Please design the pin on which a loader's 2.1 m arm swings. It turns with the arm, ±60°, and is fitted from above once the arm is in place.

Heights are from the underside of the lower bearing. Both bearings have an 80 mm bore and are 33 mm wide; they sit at 0 to 33 and 377 to 410. The arm's hub, also bored 80 mm, lies between them from 50 to 358. The lower housing closes 2 mm below the datum, and the upper housing's cover, which has an 80.5 mm hole for the pin, ends at 441. The arm's moment loads each bearing with up to 33 kN sideways.

Two M12 screws in the hub, at heights 186 and 306, have 8.5 mm dog points that must lock the pin. Both come in at right angles to the arm, from the left as one looks from the pin along the arm. An 8 mm air hose and a 7 mm lead come in from the top and leave toward the arm through a 25 mm conduit at height 116. 120 a year.

Hose and lead have to pass along the axis, so the pin is a tube. I turn it from 42CrMo4 hollow bar, bought hardened to 30 HRC, which needs no heat treatment of ours. The 30 mm bore takes the 15 mm of hose and lead side by side.

Bending is greatest where the pin enters the hub, 35.5 mm from the upper bearing's middle: 33 kN x 35.5 mm / 49,300 mm³ = 24 MPa. The bearings set the diameter, then, not strength.

The outside is 79.97 mm over all 441 mm, ground in one holding. Both bearings and the hub thus share one axis, and the pin slides through hub and lower bearing from above; the upper bearing then goes on over it. Chamfers of 2 mm lead it in.

A 25 mm hole on one side meets the conduit. At right angles to it, two 8.6 mm holes, 6 mm deep, take the dog points, so the pin can neither turn nor climb.

The part in FreeCAD (millimetres):

```python
"""Pivot pin."""

import FreeCAD as App
import Part
from FreeCAD import Vector

BOX_Z = 1745
BRACKET_T = 20
PIN_BORE = 30
BEARING_22216 = (80, 140, 33)
SEAL_RING_T = 17
PIVOT_FLOAT = 2
PIN_D = BEARING_22216[0]
HUB_Z = (1384, 1692)
HUB_SCREW_Z = (1520, 1640)
DOG = (8.5, 6)
DOG_HOLE = 8.6
PIVOT_BEARING_Z = (HUB_Z[0] - SEAL_RING_T - BEARING_22216[2], HUB_Z[1] + SEAL_RING_T + PIVOT_FLOAT)
CARTRIDGE_SEAT = BOX_Z + BRACKET_T
CARTRIDGE_T = 10
PIN_Z = (PIVOT_BEARING_Z[0], CARTRIDGE_SEAT + CARTRIDGE_T)
CONDUIT_D = 25
DUCT_Z = 1450


def ring(bore, d, length, edge=0.5):
    body = Part.makeCylinder(d / 2, length).cut(Part.makeCylinder(bore / 2, length))
    return body.makeChamfer(edge, [e for e in body.Edges if isinstance(e.Curve, Part.Circle)])


p = ring(PIN_BORE, PIN_D - 0.03, PIN_Z[1] - PIN_Z[0], 2)

cuts = [Part.makeCylinder(CONDUIT_D / 2, PIN_D, Vector(0, 0, DUCT_Z - PIN_Z[0]), Vector(1, 0, 0))]
dog_y = PIN_D / 2 - DOG[1]
for z in HUB_SCREW_Z:
    bottom = Vector(0, dog_y, z - PIN_Z[0])
    hole = Part.makeCylinder(DOG_HOLE / 2, PIN_D - dog_y, bottom, Vector(0, 1, 0))
    tip = Part.makeCone(DOG_HOLE / 2, 0, 0.3 * DOG_HOLE, bottom, Vector(0, -1, 0))
    cuts += [hole, tip]

for c in cuts:
    p = p.cut(c)

result = p.removeSplitter()
Part.show(result)
```
